- Anchors the rod eye of a hydraulic cylinder between two horizontal plates of a robot's pelvis.
- Datum: top face of the upper plate, measured downward.
- Upper plate 0 to 12 mm, lower plate 160 to 172 mm, both aluminium with a 20 mm hole.
- Rod eye: centred at 66 mm, 16 mm wide, with a PTFE-lined 20 mm bore. It swings about 17° on the pin.
- Load: 4.2 kN from the side, both ways.
- The pin goes in from above once everything else is in place, and must come out again for service.
- Yearly need: 2.

Between the middles of the plates the pin is a 160 mm beam, loaded 60 mm from one end: 4,160 × 60 × 100 / 160 = 156 Nm. On 20 mm diameter that is 200 MPa, so it has to be a good steel. The eye's lining also needs a hard, smooth partner. 42CrMo4, turned, hardened and ground, gives both.

Only the lined eye should turn. If the pin turned as well, it would wear the aluminium. So the part in the upper plate is ground to 20.03 mm and pressed in, and the rest is 19.95 mm and slides through eye and lower plate by hand. A 2 mm relief under the head lets the grinding wheel run out.

The head is 25 mm wide and 2.5 mm thick. Below the lower plate a 15 mm groove takes a retaining clip, with 0.6 mm of play. The groove lies outside the bent length, so its notch does no harm.

The part in build123d (millimetres):

```python
"""Waist pin."""

from build123d import *

RUN = 0.05
PRESS = 0.03
LEAD_IN = 0.4  # chamfer at both ends of the pin
PIN_PLAY = 0.6
CLIPS = {20: (15, 29.4, 1.5), 16: (12, 23.4, 1.3), 6: (5, 11.3, 0.7)}  # DIN 6799 by shaft: groove, outside, thickness
HIP_Z = 905
LEAN_Z = 970
THICK = 12
PIN_D, PIN_HEAD_D, PIN_HEAD_T, PIN_TAIL, PIN_RELIEF = 20, 25, 2.5, 4, (19.2, 2)
EAR_T = 20
EAR_GAP = 2
BEAM_Z, BEAM_H, BEAM_STEP = 33, 122, (EAR_T + EAR_GAP) / 2
ARM_Z = [HIP_Z + BEAM_Z - LEAN_Z + s * (BEAM_H / 2 + BEAM_STEP + EAR_GAP + THICK / 2) for s in (-1, 1)]
WAIST_H = ARM_Z[1] - ARM_Z[0] + THICK


def section(start, outside, inside=(), edge=LEAD_IN):
    """Half the section of a turned piece along z, from steps (diameter, length); its outer corners are chamfered."""
    def stairs(steps):
        z, points = start, []
        for diameter, length in steps:
            points += [Vector(diameter / 2, 0, z), Vector(diameter / 2, 0, z + length)]
            z += length
        return points

    corners = stairs(outside) + stairs(inside or [(0, sum(length for _, length in outside))])[::-1]
    points = []
    for before, here, after in zip(corners[-1:] + corners, corners, corners[1:] + corners[:1]):
        back, on = before - here, after - here
        size = min(edge, back.length / 3, on.length / 3)
        broken = size and here.X and back.cross(on).Y > 0
        points += [here + back.normalized() * size, here + on.normalized() * size] if broken else [here]
    return Face(Wire.make_polygon(points))


grip = WAIST_H
diameter = PIN_D
head_d = PIN_HEAD_D
head = PIN_HEAD_T
tail = PIN_TAIL
tight = THICK

groove, _, clip = CLIPS[diameter]
shank = [PIN_RELIEF, (diameter + PRESS, tight - PIN_RELIEF[1])] * bool(tight) + [(diameter - RUN, grip + PIN_PLAY - tight)]
with BuildPart() as part:
    revolve(section(-head, [(head_d, head), *shank, (groove, clip + 0.1), (diameter - RUN, tail)], edge=0))
    chamfer([part.edges().filter_by(GeomType.CIRCLE).sort_by(Axis.Z)[k] for k in (0, -1)], LEAD_IN)

result = part.part
```
